- Steadies the free side of a worm reducer against the push of the pinion on its shaft, by tying it to a bulkhead.
- Datum: the output axis on the reducer's free face. x points to the bulkhead, y up, z out of the face.
- Reducer: spigot 70 mm across; four M8 threads on an 85 mm circle, at 45 degrees.
- The reducer's far face is held to a 6.35 mm steel wall, through an 18 mm adapter, by four M8 screws on a like circle.
- Bulkhead: its face is at x = 73.6, square to x. It has captive M8 nuts at z = 24, y = -54 and -82.
- A gear of 164 mm diameter turns about x = -80, y = 60. Its near face is at z = 10.
- A light grease pan hangs from the part by two M4 screws at y = -47, x = -11.4 and 23.6.
- Load: 3.1 kN across the axis, within 20 degrees of straight down, and up to 48 N m about it.
- 400 a year.

The push lies in the plane of the reducer's face, so a flat plate on that face carries it edge-on, where it is stiff. One bend turns a 38 mm leg on to the bulkhead. It is 4.76 mm S235, laser-cut, bent and plated.

If the part took everything alone, the bending would be greatest in the 56 mm high neck at the bend. The neck's middle lies 73.6 mm beside the axis and 68 mm below it, so a push that leans 20 degrees away from the bulkhead passes it at 92.4 mm. 3.1 kN at 92.4 mm plus 48 N m would be 334 N m. On a section modulus of 2,488 mm³ that is 134 MPa, 57% of yield.

The leg could not pass that on. The same 334 N m would twist it, and a flat section of 56 x 4.76 mm yields at about 54 N m. So the part only holds the reducer up, and the four screws on the far side must keep it from turning. On their radius of 42.5 mm, 334 N m is 7.9 kN. Tightened to 25 N m, each clamps with about 15 kN, and at a friction of 0.15 the four hold 9 kN, only 14% more. If they work loose, the leg bends.

Only three of the reducer's four threads are used. Behind the gear there are 10 mm, and the plate with an 8 mm screw head needs nearly 13. A 71 mm hole clears the spigot.

The lower edge slopes down from the reducer to the leg, which leaves metal for two M4 threads for the pan. The holes in the leg are drilled after bending, so the bend's scatter does not shift them against those in the face.

CAD program (CadQuery, mm):

```python
"""Reducer stay. Carries the reducer's inner face, where the pinion pushes, to the bulkhead. z = 0 lies on that face, y is up."""

import cadquery as cq

T5 = 4.76
CLEAR = {3: 3.4, 4: 4.5, 5: 5.5, 6: 6.6, 8: 9, 10: 11}  # ISO 273 medium
BULKHEAD_XS = (-75, 135)
CHAIN_PITCH = 12.7
CHAIN_SPAN = 36
SHAFT_X, SHAFT_Z = CHAIN_SPAN * CHAIN_PITCH / 2, 260
WORM_OFF = (80, -60)  # from the gear's shaft, 100 mm centres
WORM_X, WORM_Z = -SHAFT_X + WORM_OFF[0], SHAFT_Z + WORM_OFF[1]
WORM_SPIGOT = 70
WORM_PCD = 85
STAY_R, STAY_LEG, STAY_ZS, STAY_SCREW_OFF, STAY_SCREW_ZS = 48, 38, (104, 160), 24, (118, 146)
PAN_SCREWS = [(x, 153) for x in (-160, -125)]

reach, (low, high) = BULKHEAD_XS[0] - WORM_X, [z - WORM_Z for z in STAY_ZS]
corners = [(reach - 20, low), (-STAY_R, 6 - STAY_R), (-STAY_R, STAY_R), (STAY_R, STAY_R), (reach - 16, high)]

outline = (
    cq.Workplane("XY")
    .polyline([(reach, low), *corners, (reach, high)])
    .close()
    .extrude(STAY_LEG)
    .edges("|Z")
    .filter(lambda e: e.Center().x < reach - 18)
    .fillet(12)
    .edges(cq.selectors.NearestToPointSelector((*corners[4], STAY_LEG / 2)))
    .fillet(5)
)

# Bent sheet, inner bend radius T5
stay = (
    cq.Workplane("XZ")
    .polyline([(-STAY_R, 0), (reach, 0), (reach, STAY_LEG), (reach - T5, STAY_LEG), (reach - T5, T5), (-STAY_R, T5)])
    .close()
    .extrude(-low, both=True)
    .edges("|Y and >X and <Z")
    .fillet(2 * T5)
    .edges(cq.selectors.NearestToPointSelector((reach - T5, 0, T5)))
    .fillet(T5)
    .intersect(outline)
)

top = cq.Workplane("XY", origin=(0, 0, T5))
bulkhead = cq.Workplane("YZ", origin=(reach, 0, 0))
stay = (
    stay.copyWorkplane(top)
    .pushPoints([(0, 0)])
    .hole(WORM_SPIGOT + 1, T5)
    .copyWorkplane(top)
    .polarArray(WORM_PCD / 2, 225, 180, 3)  # the fourth place lies behind the gear
    .hole(CLEAR[8], T5)
    .copyWorkplane(top)
    .pushPoints([(x - WORM_X, z - WORM_Z) for x, z in PAN_SCREWS])
    .hole(4, T5)
    .copyWorkplane(bulkhead)
    .pushPoints([(z - WORM_Z, STAY_SCREW_OFF) for z in STAY_SCREW_ZS])
    .hole(CLEAR[8], T5)
)

result = stay
```
